Four push keys sit in the sloping deck of a microscope's remote control. Please design the key cap.

Datum: the deck's outer face, z outward. The deck is 2.5 mm thick and has round-ended slots of 16.5 x 8.5 mm. The next slot lies 11 mm away across the short side. Inside, a tactile switch waits under the middle of each slot. Its plunger's top is at z -3.7 and moves 0.5 mm.

The cap goes in from inside before the board and must not fall out through the deck. A finger should find it without looking and still feel it when it is fully pressed. Force is a few newtons. Users wipe the deck with alcohol. With four to a set we need 800 a year.

The cap has to fill the space between deck and switch without rattling, and be held by the deck alone. I sinter it in PA12 and paint it. At 800 small pieces a year a whole batch fits in one build, and no mould is needed.

The upper part is 16 x 8 mm, which leaves 0.25 mm all round in the slot, enough for a printed and painted surface to slide. It stands 1.5 mm above the deck. With the switch's 0.5 mm stroke, 1 mm still stands out when pressed. The top edge is rounded by 1 mm.

Below the deck a flange of 18 x 10 mm overlaps the slot by 0.75 mm at each side and keeps the cap in. It could not be much wider, since the next key's flange is only 1 mm away. Its thickness of 1.2 mm fills exactly the gap from the deck's inside to the plunger, so the switch itself holds the key up and springs it back.

The part in FreeCAD (millimetres):

```python
"""Remote key."""

import FreeCAD as App
import Part
from FreeCAD import Vector


KEY_FLANGE = 1.2
DECK_WALL = 2.5


def slots(length, width):
    r = width / 2
    c = length / 2 - r
    return Part.Face(Part.Wire([
        Part.LineSegment(Vector(-c, -r, 0), Vector(c, -r, 0)).toShape(),
        Part.Arc(Vector(c, -r, 0), Vector(c + r, 0, 0), Vector(c, r, 0)).toShape(),
        Part.LineSegment(Vector(c, r, 0), Vector(-c, r, 0)).toShape(),
        Part.Arc(Vector(-c, r, 0), Vector(-c - r, 0, 0), Vector(-c, -r, 0)).toShape(),
    ]))


def along_z(sketch, z0, z1):
    """Extrudes a sketch in (x, y)."""
    return sketch.translated(Vector(0, 0, min(z0, z1))).extrude(Vector(0, 0, abs(z1 - z0)))


key = along_z(slots(16, 8), -DECK_WALL, 1.5)
key = key.makeFillet(1, [e for e in key.Edges if e.CenterOfMass.z > 1.49])
key = key.fuse(along_z(slots(18, 10), -DECK_WALL - KEY_FLANGE, -DECK_WALL)).removeSplitter()

result = key
Part.show(result)
```
